On a small robot's wrist, two metal barrels of about 66 mm diameter meet at a right angle, and the outer side of the corner is open. I need the cap that closes it.

Datum is the crossing of their axes: one barrel runs along +x, the other along −z. Seen from the side, the metal's rim lies at z = 0.5 from x = −1 to 31, drops to z = −19 behind x = −3, and rises upright at x = 31 to 32.5. Behind the low rim a lip of 30.75 mm radius stands up to z = −16.5. Ledges, 2.5 mm thick, lie under the rim at x = 15, y = ±25. Each has a lug above it, 8.6 mm long and 4 mm high.

A drive, 42 mm across, lies about the x axis from x = 0 forward. Behind that its wiring fills 53 mm across back to x = −12, and 38 mm back to x = −25. Its 20 W motor needs air. No visible fixings, two mould slides at most, 2,000 a year, dry rooms.

The wiring fills most of the corner, so the cap cannot cut across it. It is a full dome instead, in which the two barrels flow into each other, moulded in ABS with a 2 mm wall.

At the back it runs down as a hood to z = −19. The housing's lip stands just inside that hood and locates it, with about 0.45 mm of play. At the sides two hooks, 6 mm wide with 1 mm barbs, snap under the ledges. They hang nearly 20 mm from the crown, which gives them the length to bend. Ribs beside them stop on the lugs' ends and fix the cap along x.

Eleven slots, 1.2 mm wide, sit round the back, next to the drive's end. They are cut along the mould's draw, with reliefs behind them inside, so the two halves form them. That leaves both slides for the hooks. The outside leans in 1° to release, and carries two shallow styling lines. The lower line runs nearly level round the steep back and flanks, where a straight draw would catch in it by up to 0.17 mm. The hooks' slides must therefore also shape the outside there, up to the line's upper edge, and meet at the middle of the back.

The model, in CadQuery:

```python
"""First wrist cap."""

import math
import cadquery as cq


class Sizes:
    """A named set of sizes."""

    def __init__(self, r, dome, rim, latches, vents, lines):
        self.r = r
        self.dome = dome
        self.rim = rim
        self.latches = latches
        self.vents = vents
        self.lines = lines


COVER_WALL = 2
DRAFT = 1  # draft in degrees
LEAN = math.tan(math.radians(DRAFT))
SEAM = 0.1  # between a link and its cover
LINE_DEPTH, LINE_WIDTH = 0.2, 0.7  # styling lines on the covers
VENT_WIDTH, VENT_LAND = 1.2, 0.8
WRIST_ONE = Sizes(
    r=33, dome=2.6,
    rim=[(-58, -19), (-3, -19, 4), (-1, 0.5, 4), (31, 0.5, 6), (32.5, 55), (80, 55)],
    latches=[(15, 25, 0.5)], vents=[(0, 180, 11, 6, 29.8, 9)],
    lines=[[(19, 0.5, 33), (19, 12, 31), (18.5, 21, 25), (15, 24, 22), (2, 25, 21), (-10, 24.5, 20), (-19, 18, 22), (-23, 9, 24),
        (-24, 0.5, 24)],
           [(23.5, 0.5, 33), (23.5, 14, 30), (23, 25, 21), (19, 30, 13), (4, 31, 11), (-12, 29.5, 9), (-24, 22, 6), (-31, 10, 6),
               (-32.5, 0.5, 6)]])
LIP_PLAY = 0.25
HOOK_WIDTH = 6
HOOK_THICK = 1.4
HOOK_BARB = 1
HOOK_NOSE = 3.6
CATCH = 2.5
LUG_WIDTH = 8.6
LUG_FACE = HOOK_BARB + 0.6
STOP_RIB = 1.2


def closed_solid(faces):
    return cq.Solid.makeSolid(cq.Shell.makeShell(faces)).fix()


def flat(points):
    return cq.Face.makeFromWires(cq.Wire.makePolygon(points, close=True))


def slab(x0, x1, y0, y1, z0, z1, draft=0):
    """A block with these sides at z0, narrowing toward z1."""
    step = abs(z1 - z0) * math.tan(math.radians(draft))
    low, high = (
        [cq.Vector(x0 + s, y0 + s, z), cq.Vector(x1 - s, y0 + s, z), cq.Vector(x1 - s, y1 - s, z), cq.Vector(x0 + s, y1 - s, z)]
        for s, z in ((0, z0), (step, z1)))
    sides = [flat([low[k - 1], low[k], high[k], high[k - 1]]) for k in range(4)]
    return closed_solid([flat(low), flat(high), *sides])


def polar(r, angle):
    return r * math.cos(math.radians(angle)), r * math.sin(math.radians(angle))


def full(a, b, n):
    """A quarter section: n = 2 is an ellipse, more is fuller."""
    return (max(a, 0) ** n + max(b, 0) ** n) ** (1 / n)


def elbow_form(elbow, wall=0):
    """Two barrels, along +x and -z, that meet in a dome; it leans in toward +z for draft."""
    def outside(x, y, z):
        off = full(-x, z * (1 - LEAN), elbow.dome) if x < 0 or z > 0 else min(x, -z)
        return math.hypot(off, y) - elbow.r + wall + LEAN * z + SEAM
    return outside


def pierce(form, start, way):
    """Where a ray from inside leaves the form."""
    at = lambda s: [p + s * w for p, w in zip(start, way)]
    near, far = 0, 4
    while form(*at(far)) < 0:
        near, far = far, far + 4
    for _ in range(12):
        middle = (near + far) / 2
        near, far = (middle, far) if form(*at(middle)) < 0 else (near, middle)
    return at((near + far) / 2)


def section(form, x, z, angle, count=48):
    """The half outline on the +y side of the cut through (x, z) at this angle to the x axis."""
    u, v = polar(1, angle)
    a, b = pierce(form, (x, 0, z), (u, 0, v)), pierce(form, (x, 0, z), (-u, 0, -v))
    middle = [(p + q) / 2 for p, q in zip(a, b)]
    long, wide = math.dist(a, b) / 2, pierce(form, middle, (0, 1, 0))[1]
    rays = [(-long * c, wide * s) for c, s in (polar(1, 180 * k / count) for k in range(1, count))]
    return [b, *(pierce(form, middle, [w / math.hypot(c, s) for w in (c * u, s, c * v)]) for c, s in rays), a]


def lofted(sections):
    """One smooth solid through half sections and their mirror images."""
    sections = [[cq.Vector(*p) for p in s] for s in sections]
    half = cq.Face.makeSplineApprox(sections, tol=0.03, minDeg=3, maxDeg=3)
    ends = [min(half.Edges(), key=lambda e: (e.positionAt(0.5) - s[len(s) // 2]).Length) for s in (sections[0], sections[-1])]
    caps = [cq.Face.makeFromWires(cq.Wire.assembleEdges([e, e.mirror("XZ")])) for e in ends]
    return closed_solid([half, half.mirror("XZ"), *caps])


def cap_skin(elbow, wall=0, count=60):
    """Sections fan from the short barrel over the dome to the long one."""
    form, pivot = elbow_form(elbow, wall), elbow.r + 14
    rays = [(polar(pivot, 90 * k / count), 180 - 90 * k / count) for k in range(count + 1)]
    return lofted([section(form, pivot - pivot * c / max(c, s), pivot * s / max(c, s) - pivot, angle) for (c, s), angle in rays])


def styling_lines(form, lines):
    """V grooves along each line and its mirror image, laid onto the form."""
    grooves = []
    for line in lines:
        path = cq.Edge.makeSpline([cq.Vector(*p) for p in line])
        count, spots = round(path.Length() / 2.5), []
        for k in range(count + 1):
            p = path.positionAt(k / count)
            for _ in range(4):
                rise = cq.Vector(*((form(*(p + h).toTuple()) - form(*(p - h).toTuple())) / 0.1
                    for h in (cq.Vector(0.05, 0, 0), cq.Vector(0, 0.05, 0), cq.Vector(0, 0, 0.05))))
                p = p - rise * (form(*p.toTuple()) / rise.Length ** 2)
            spots.append((p, rise.normalized(), rise.cross(path.tangentAt(k / count)).normalized()))
        rails = [cq.Edge.makeSpline([p + n * up + side * across for p, n, side in spots], parameters=list(range(count + 1)))
                 for up, across in ((-LINE_DEPTH, 0), (LINE_DEPTH, LINE_WIDTH), (LINE_DEPTH, -LINE_WIDTH))]
        flanks = [cq.Face.makeRuledSurface(a, b) for a, b in zip(rails, rails[1:] + rails[:1])]
        groove = closed_solid([*flanks, flat([r.startPoint() for r in rails]), flat([r.endPoint() for r in rails])])
        grooves += [groove, groove.mirror("XZ")]
    return grooves


def below_rim(link):
    """All that lies below a link's rim, which is raised by the seam."""
    room = (
        cq.Workplane("XZ")
        .polyline([(link.rim[0][0], -75), (link.rim[-1][0], -75), *(r[:2] for r in link.rim[::-1])])
        .close()
        .offset2D(SEAM, "intersection")
        .extrude(65, both=True)
    )
    # the seam tightens the inner corners and widens the outer one
    for (x, z, radius), grow in zip(link.rim[1:4], (-SEAM, SEAM, -SEAM)):
        room = room.edges(cq.selectors.NearestToPointSelector((x, 0, z))).fillet(radius + grow)
    return room


def both_sides(link, feature):
    """A feature drawn at the origin, facing +y, at each of a link's latches on both flanks."""
    return [feature.moved(cq.Location((x, side * y, z), (0, 0, 1), 90 - 90 * side)) for x, y, z in link.latches for side in (1, -1)]


def hook():
    """A tongue that hangs from the cover's crown; its barb catches under the housing's ledge."""
    neck, inner, tip = -0.15, -0.15 - HOOK_THICK, -CATCH - SEAM - HOOK_NOSE
    rise, back = 0.6 * LEAN * 45, -CATCH - SEAM
    side = [(inner, tip), (inner + 1, tip), (HOOK_BARB, back - 0.9),
        (HOOK_BARB, back), (neck, back), (neck, SEAM), (HOOK_BARB, SEAM), (HOOK_BARB + rise, 45), (inner - rise - 0.1, 45)]
    blade = cq.Workplane("YZ").polyline(side).close().extrude(HOOK_WIDTH, both=True)
    return blade.intersect(slab(-HOOK_WIDTH / 2, HOOK_WIDTH / 2, -5, 5, tip - 1, 46, -0.6)).val()


def stop_ribs(link):
    near = LUG_WIDTH / 2 + LIP_PLAY
    return [rib for x in (near, -near - STOP_RIB) for rib in both_sides(link, slab(x, x + STOP_RIB, LUG_FACE, 14, SEAM + 0.3, 30, -0.5))]


def vent_places(link):
    return [(cq.Location((x, 0, 0), (0, 0, 1), way + pitch * (k - (count - 1) / 2)), inner, floor)
            for x, way, count, pitch, inner, floor in link.vents for k in range(count)]


def vents(link):
    return [slab(inner, inner + 8, -VENT_WIDTH / 2, VENT_WIDTH / 2, floor, floor + 16, -DRAFT).moved(place)
            for place, inner, floor in vent_places(link)]


def vent_reliefs(elbow):
    """Inside a cap, they end the wall behind each vent in a land."""
    height = lambda place, r: pierce(elbow_form(elbow, COVER_WALL), (place * cq.Location((r, 0, 0))).toTuple()[0], (0, 0, 1))[2]
    return [slab(inner - 3, inner + 0.3, -VENT_WIDTH / 2, VENT_WIDTH / 2, floor + 0.2, height(place, inner - VENT_LAND), DRAFT).moved(place)
            for place, inner, floor in vent_places(elbow)]


def cover_outside(link):
    """A cover's skin with its styling lines."""
    return cq.Workplane(obj=cap_skin(link).cut(*styling_lines(elbow_form(link), link.lines)))


def cover_hollow(link):
    """All that a cover lacks on its inner side."""
    return (
        cq.Workplane(obj=cap_skin(link, COVER_WALL))
        .union(below_rim(link))
        .cut(cq.Compound.makeCompound([*both_sides(link, hook()), *stop_ribs(link)]))
        .union(cq.Compound.makeCompound(vent_reliefs(link)))
    )


link = WRIST_ONE

result = (
    cover_outside(link)
    .cut(cover_hollow(link))
    .cut(cq.Compound.makeCompound(vents(link)))
)
```
